Draw the large pulley on the input of a robot's forearm reducer. The input is a hollow shaft, Ø38 outside and Ø29 inside, with six M3 threads on Ø33.5 in its end face. That face is the datum.

The belt is HTD 5M, 9 wide. It runs from 2.75 beyond the face to 6.25 back over the shaft. The motor's pulley has 20 teeth and turns at 3,000 rpm; the shaft should turn at 1,875. A cable tube of Ø26 passes through the middle.

The belt already hangs in the housing when the shaft is pushed in, end face first. The motor's pulley guides the belt only on the side beyond the face. There is a wall 12 beyond the face, and the reducer's case begins 16 behind it. Torque peaks at 2 Nm. Dry and enclosed; 300 a year.

The speeds give 20×3,000/1,875 = 32 teeth, with an outside diameter of 49.8 mm. The belt pulls with only 2/0.0255 = 78 N, so aluminium 6061-T6 is strong enough and adds little inertia. It is turned from bar, its grooves and holes are milled, and it is anodised against belt wear.

The shaft is nearly as big as the pulley, so the pulley sits over it like a cap. A Ø38 seat, 10.5 mm deep, centres it, and 3.7 mm of metal remains under the grooves. A 4 mm web lies on the shaft's end, with six 3.4 mm holes. The hole in the web is 28 mm, 1 mm clear of the cable tube all round.

The toothed face is 11.5 mm wide, 1.25 mm more than the belt on each side. There is one flange, 3 mm thick and 3 mm high, on the reducer's side. The open end can thus enter the hanging belt, and the motor's pulley guards the other edge.

CAD program (CadQuery, mm):

```python
"""J4 pulley. z = 0 is its flanged end, toward the reducer; the shaft's end face lies at z = 10.5, and +z points beyond it."""

import math
import cadquery as cq

LEAD_IN = 0.5


def polar(r, degrees, centre=(0, 0)):
    return centre[0] + r * math.cos(math.radians(degrees)), centre[1] + r * math.sin(math.radians(degrees))


BELT_PITCH = 5
LARGE_TEETH = 32
PITCH_LINE = 0.57
GROOVE_R, GROOVE_DEPTH, TIP_R, TIP_SPAN = 1.6, 2.16, 0.48, 4.2
PULLEY_FACE = 11.5
PULLEY_RIM = 3
RIM_RISE = 3
HOLLOW_SHAFT, HOLLOW_WEB = (38, 29), 4
HOLLOW_SCREWS = 6, 33.5, 30, 3.4  # count, pitch circle, first angle, hole diameter


def wrap(pegs):
    """An outline drawn anticlockwise round pegs (a, b, radius) like a belt; a negative radius is a hollow. For each peg: where the outline
    meets it, its middle, where it leaves."""
    normals = [math.degrees(math.atan2(q[1] - p[1], q[0] - p[0]) - math.acos((p[2] - q[2]) / math.dist(p[:2], q[:2])))
               for p, q in zip(pegs, pegs[1:] + pegs[:1])]
    arcs = []
    for peg, before, after in zip(pegs, normals[-1:] + normals, normals):
        sweep = (after - before) % 360 if peg[2] > 0 else -((before - after) % 360)
        arcs.append([polar(peg[2], before + sweep * share, peg) for share in (0, 0.5, 1)])
    return arcs


def outline(pegs, level=0):
    arcs = wrap(pegs)
    sketch = cq.Workplane("XY", origin=(0, 0, level)).moveTo(*arcs[-1][2])
    for start, middle, end in arcs:
        sketch = sketch.lineTo(*start).threePointArc(middle, end)
    return sketch.close()


def pulley_radius(teeth):
    return teeth * BELT_PITCH / (2 * math.pi) - PITCH_LINE


def tooth_pegs(teeth):
    """For each groove: a tip, the bottom, the other tip. The first groove lies on +x."""
    r, step = pulley_radius(teeth), 360 / teeth
    tip = math.degrees(math.asin(TIP_SPAN / 2 / (r - TIP_R)))
    groove = (r - TIP_R, -tip, TIP_R), (r - GROOVE_DEPTH + GROOVE_R, 0, -GROOVE_R), (r - TIP_R, tip, TIP_R)
    return [(*polar(far, k * step + off), radius) for k in range(teeth) for far, off, radius in groove]


def make_j4_pulley():
    top, (seat, bore) = PULLEY_RIM + PULLEY_FACE, HOLLOW_SHAFT
    flange = cq.Workplane("XY").circle(pulley_radius(LARGE_TEETH) + RIM_RISE).extrude(PULLEY_RIM)
    teeth = outline(tooth_pegs(LARGE_TEETH), PULLEY_RIM).extrude(PULLEY_FACE)
    hollow = (
        cq.Workplane("XZ")
        .polyline([(0, 0), (seat / 2 + LEAD_IN, 0), (seat / 2, LEAD_IN), (seat / 2, top - HOLLOW_WEB),
                   (bore / 2 - 0.5, top - HOLLOW_WEB), (bore / 2 - 0.5, top), (0, top)])
        .close()
        .revolve(360, (0, 0), (0, 1))
    )
    count, pitch_circle, first, d = HOLLOW_SCREWS
    screws = cq.Workplane("XY").polarArray(pitch_circle / 2, first, 360, count).circle(d / 2).extrude(top + 0.6)
    return flange.union(teeth).cut(hollow).cut(screws)


result = make_j4_pulley()
```
